- Leads a wafer pod sideways onto its locating pins as a hoist or a person sets it down. One guide stands on each side of a stage.
- Datum: pod axis on the stage's top face; x to the side, y fore and aft.
- The pod's plastic base is 290 wide. Seated, its underside is 3 above the stage; the wider pod body begins 22 above it.
- The pod may arrive up to 10 mm off to either side. The pins do the final centring, and the seated pod must then be free of the guide.
- The stage has holes for M5 at x 170, y -103 and 75.
- Load: a 15 kg pod sliding down one side, many times a day.
- ISO class 4 air is close by, so wear dust matters.
- 96 are needed each year.

A pod that lands 10 mm off must slide in by itself, then stand free. The guide's inner face is 148 mm from the pod's axis, 3 mm clear of the seated base. Above it a 45 degree ramp, 7 mm wide, opens the mouth to 155 mm, which catches the full 10 mm. The ramp ends 6 mm above the stage, so the base has left it 3 mm before it seats.

At 13 mm high the guide stays 9 mm below the pod's body.

Two blocks, each 38 mm long, do the guiding, and a 4 mm web joins them. Each block then needs only one screw and still can't turn. The M5 heads are countersunk, leaving nothing for a pod to catch on.

I mill it from 6061, where one pass of a chamfer mill cuts both ramps. Hard anodising keeps the sliding plastic from wearing the aluminium into dust.

The model, in CadQuery:

```python
"""Pod guide. Two raised blocks on a bar; their ramps lead the pod's base onto the pins, and leave it free there.

The origin lies on the underside, midway between the screws: at x 170, y -14 from the pod's axis. x points away from the pod.
"""

import cadquery as cq

CLEARANCE = {3: 3.4, 4: 4.5, 5: 5.5, 6: 6.6, 8: 9, 10: 11, 12: 13.5}

STAGE_SPACER_SPAN = 178
POD_GUIDE_X, POD_GUIDE_L, POD_GUIDE_H, POD_GUIDE_BLOCK, POD_GUIDE_WEB, POD_GUIDE_RAMP = (-22, 10), 206, 13, 38, 4, 7
GUIDE_SCREW_M = 5

width = POD_GUIDE_X[1] - POD_GUIDE_X[0]
middle = sum(POD_GUIDE_X) / 2

outline = (
    cq.Workplane("XY", origin=(middle, 0, 0))
    .rect(width, POD_GUIDE_L)
    .extrude(POD_GUIDE_H)
    .edges("|Z")
    .fillet(6)
)

gap = (
    cq.Workplane("XY", origin=(middle, 0, POD_GUIDE_WEB))
    .rect(width, POD_GUIDE_L - 2 * POD_GUIDE_BLOCK)
    .extrude(POD_GUIDE_H - POD_GUIDE_WEB)
)

guide = (
    cq.Workplane("XY", origin=(middle, 0, 0))
    .rect(width, POD_GUIDE_L)
    .extrude(POD_GUIDE_H)
    .faces(">Z")
    .edges("<X")
    .chamfer(POD_GUIDE_RAMP)
    .intersect(outline)
    .cut(gap)
)

# Clearance holes, countersunk for the screw heads
result = (
    guide.copyWorkplane(cq.Workplane("XY", origin=(0, 0, POD_GUIDE_H)))
    .pushPoints([(0, -STAGE_SPACER_SPAN / 2), (0, STAGE_SPACER_SPAN / 2)])
    .cskHole(CLEARANCE[GUIDE_SCREW_M], 2 * 1.12 * GUIDE_SCREW_M, 90)
)
```
